This is the lid over the wiring box on a welding robot's turning column. Technicians open it to change the encoder battery.

Coordinates in mm from the swing axis, x ahead and y left. The box has a flat milled rim with these outer corners: (−198, −45), (42, −45), (42, 29), (−21, 29), (−21, 152), (−130, 152), (−198, 104).

M5 threads in the rim: (−188, −36), (−116, −36), (−188, 92), (−116, 142.5), (−30, 142.5), (35, −8).

Two stiff cables rise out of a tube on the axis and arch backward. Between x = −90 and x = 5, and between y = −28 and y = 13, they stand above the rim, by up to 20 mm near x = −40, and they move as the column turns. The shoulder drive begins at x = 56.

Spatter lands on it, and fume must stay out. 1,500 a year.

Most of the box needs only a flat lid. Raising all of it for one cable arch would waste plastic, so I mould a 3 mm plate to the rim's outline and lift nearly half of it. The rise runs left to y = 135, well past the arch; ending it near y = 26 would save some 12 cm³ more.

The rise is 33 mm high, 30 mm inside, which leaves the moving cables some 8 mm at their highest point. Its roof slopes down toward the rear, as the arch does, and comes within about 2 mm of the thicker cable there; that needs a trial. The walls keep the same 3 mm and have 2° of draft, so the piece leaves a plain two-part tool.

PC-ABS of V0 grade is tough, and it goes out by itself if hot spatter sticks to it. It does creep under a screw head. The six holes are therefore 7.2 mm, for flanged steel bushes that carry the screws' force straight to the rim.

A flat underside lets the lid be bedded in liquid gasket. The inner edge where rise and plate meet is sharp; I watch it on the first mouldings.

The model, in FreeCAD:

```python
"""Turret hood."""

import math
import FreeCAD as App
import Part
from FreeCAD import Vector

UP = (0, 0, 1)
LEFT = (0, 1, 0)


def spot(way, level, a=0, b=0):
    """The point at level on the axis of way; a and b are its other two coordinates, in the order x, y, z."""
    if way[0]:
        return Vector(level, a, b)
    return Vector(a, level, b) if way[1] else Vector(a, b, level)


def inset(corners, by, least=3):
    """The outline moved inward all round; rounded corners keep their centres where they can."""
    points = [Vector(c[0], c[1], 0) for c in corners]
    turn = math.copysign(1, sum(p.cross(q).z for p, q in zip(points, points[1:] + points[:1])))
    moved = []
    for k, corner in enumerate(corners):
        come = (points[k] - points[k - 1]).normalize()
        go = (points[(k + 1) % len(points)] - points[k]).normalize()
        p = points[k] + Vector(0, 0, turn).cross(come + go) * (by / (1 + come.dot(go)))
        r = corner[2] if len(corner) > 2 else 0
        moved.append((p.x, p.y, r and max(r - by * math.copysign(1, turn * come.cross(go).z), min(r, least))))
    return moved


def outline(way, level, corners):
    """A wire through corners (a, b), or (a, b, radius) where the corner is rounded."""
    points, ends = [spot(way, level, c[0], c[1]) for c in corners], []
    for k, corner in enumerate(corners):
        p, r = points[k], corner[2] if len(corner) > 2 else 0
        if not r:
            ends.append((p,))
            continue
        back = (points[k - 1] - p).normalize()
        on = (points[(k + 1) % len(points)] - p).normalize()
        half = math.acos(max(-1, back.dot(on))) / 2
        middle = (back + on).normalize()
        ends.append((p + back * (r / math.tan(half)), p + middle * (r / math.sin(half) - r), p + on * (r / math.tan(half))))
    edges = []
    for here, ahead in zip(ends, ends[1:] + ends[:1]):
        if len(here) == 3:
            edges.append(Part.Arc(*here).toShape())
        if (ahead[0] - here[-1]).Length > 1e-4:
            edges.append(Part.LineSegment(here[-1], ahead[0]).toShape())
    return Part.Wire(edges)


def lump(corners, depth, draft):
    """A drafted block that stands on its outline."""
    far = inset(corners, depth * math.tan(math.radians(draft)), least=0)
    return Part.makeLoft([outline(UP, 0, corners), outline(UP, depth, far)], True, True)


DRAFT = 1.2  # sand castings and mouldings
COVER_T = 3  # plates and moulded walls
LIMITER_D = {4: 6, 5: 7}
COLUMN_RIGHT = 45
REAR_PLAN = [(-198, -COLUMN_RIGHT, 6), (42, -COLUMN_RIGHT, 11), (42, 29, 3), (-21, 29, 6), (-21, 152, 10), (-130, 152, 40), (-198, 104, 24)]
HOOD_SCREWS = [(-188, -36), (-116, -36), (-188, 92), (-116, 142.5), (-30, 142.5), (35, -8)]
HOOD_HUMP = [(-104, 0), (-36, 33, 4), (34, 33, 5), (35, 0)]  # side view, over the rim
HOOD_HUMP_PLAN = [(-120, -44), (29, -44, 5), (29, 26, 5), (-24, 26, 5), (-24, 135, 8), (-120, 135)]


def hood_hump(wall):
    """The rise over the mouth of the cable tube on the swing axis; with a wall, the room under it."""
    side = [(x + shift * wall, z - wall * bool(z), *r) for shift, (x, z, *r) in zip((2.3, 0.23, 0, 0), HOOD_HUMP)]
    profile = Part.Face(outline(LEFT, -60, side))
    return lump(inset(HOOD_HUMP_PLAN, wall), 40, 2).common(profile.extrude(Vector(0, 220, 0)))


hood = lump(REAR_PLAN, COVER_T, DRAFT)
hood = hood.fuse(hood_hump(0)).removeSplitter()
hood = hood.cut(hood_hump(COVER_T))
hood = hood.cut([Part.makeCylinder((LIMITER_D[5] + 0.2) / 2, COVER_T, Vector(x, y, 0)) for x, y in HOOD_SCREWS])

result = hood.removeSplitter()
Part.show(result)
```
